- Closes the steel case inside a stackable laboratory detector and takes the weight of the modules above.
- Datum (mm): x from the middle, y from the front, z from the bench.
- The plastic top cover lies on the lid at z 137.5.
- Case sides: 1 mm sheet, outer faces at x ±155, from y 75 to 424, ending at z 135.5. They have M3 nuts at y 110 and 380, z 128.
- Case rear wall: inner face at y 426, free upper edge at z 136.5.
- Front wall: top at z 136.4, front face at y 75. Between x −65 and −76 it steps forward to y 64 and stays there to the left.
- Beside the case, cabinet lugs start at x ±160.2; screw heads need 2.4.
- Load: 300 N through four feet at x ±140, y 85 and 418, so 75 N each.
- Yearly number: 1,500.

The feet stand 15 mm inside the case's side walls, so the lid has to carry their load outward without sinking. It is 1 mm stainless 430, laser-cut and folded, with a flange 15 mm deep on three sides.

The side flanges lie outside the case. With an inside radius of 1 mm their bends start at z 135.5, exactly where the walls end. There the bend is still upright, so the wall edges do not hold the lid up; the four M3 screws carry the load. The rear feet stand 38 mm behind the rear screws and the front feet 25 mm before the front ones, so a rear screw takes 75 × (308 − 25) / 270 = 79 N, which presses on its hole with 79 / (3 × 1) = 26 MPa. The side flange bends with 75 × 38 / (1 × 15² / 6) = 76 MPa at most. The steel yields above 200 MPa, so both hold. The 3.4 mm holes give the screws 0.2 mm of play all round, so they must be tight to keep the lid from sinking by that much.

The lid is 310.4 mm wide between its side flanges, and the case 310 mm outside. A lid of just 310 mm would leave no play for the folding tolerance, so it has 0.2 mm on each side; the screws draw the flanges in. Their heads reach x ±158.6 at most, 1.6 mm short of the cabinet lugs.

The rear flange goes inside, 0.1 mm from the rear wall, and backs that wall's free edge. It also stiffens the lid beside the rear feet: 75 × 15 / (1 × 15² / 6) = 30 MPa if it takes all the bending. The front edge needs no flange, because the front wall stands 0.1 mm under it.

At the front left a flat tab runs forward to y 64 and covers the front wall's step.

CAD program (CadQuery, mm):

```python
"""Case lid."""

import cadquery as cq

WIDTH = 345
HEIGHT = 140
HALF = WIDTH / 2
WALL = 2.5
SHEET, CASE_X, CASE_Y, CASE_Z = 1, 155, (75, 427), (6, HEIGHT - WALL)
STEP_X = (-76, -65)
STEP_Y = 64
LID_FLANGE = 15
LID_PLAY = 0.2  # on each side of the case, for the folding tolerance
M3_CLEAR = 3.4
LID_SCREWS = ((110, 128), (380, 128))


def step_tab(z):
    """Closes the case over the front wall's step; z is the tab's underside."""
    x = 5 - CASE_X
    return (
        cq.Workplane("XY", origin=(0, 0, z))
        .polyline([(x, STEP_Y), (STEP_X[0], STEP_Y), (STEP_X[1], CASE_Y[0]), (x, CASE_Y[0])])
        .close()
        .extrude(SHEET)
    )


low = CASE_Z[1] - LID_FLANGE
rear = CASE_Y[1] - 1.5 * SHEET - 0.1
length = CASE_Y[1] - CASE_Y[0] - 4
corner = (True, False, False)

# top sheet with its side flanges
top = cq.Workplane("XY", origin=(0, CASE_Y[0], low))
lid = (
    top.box(2 * (CASE_X + LID_PLAY + SHEET), length, LID_FLANGE, centered=corner)
    .edges("|Y and >Z")
    .fillet(2 * SHEET)
    .cut(
        top.box(2 * (CASE_X + LID_PLAY), length, LID_FLANGE - SHEET, centered=corner)
        .edges("|Y and >Z")
        .fillet(SHEET)
    )
)

# backs the rear wall's top edge
back = cq.Workplane("XY", origin=(0, rear - 10, low))
rear_flange = (
    back.box(2 * CASE_X - 6, 10 + SHEET / 2, LID_FLANGE, centered=corner)
    .edges("|X and >Y and >Z")
    .fillet(2 * SHEET)
    .cut(
        back.box(2 * CASE_X - 6, 10 - SHEET / 2, LID_FLANGE - SHEET, centered=corner)
        .edges("|X and >Y and >Z")
        .fillet(SHEET)
    )
)

screws = (
    cq.Workplane("YZ", origin=(-HALF, 0, 0))
    .pushPoints(LID_SCREWS)
    .circle(M3_CLEAR / 2)
    .extrude(WIDTH)
)

result = lid.union(rear_flange).union(step_tab(CASE_Z[1] - SHEET)).cut(screws)
```
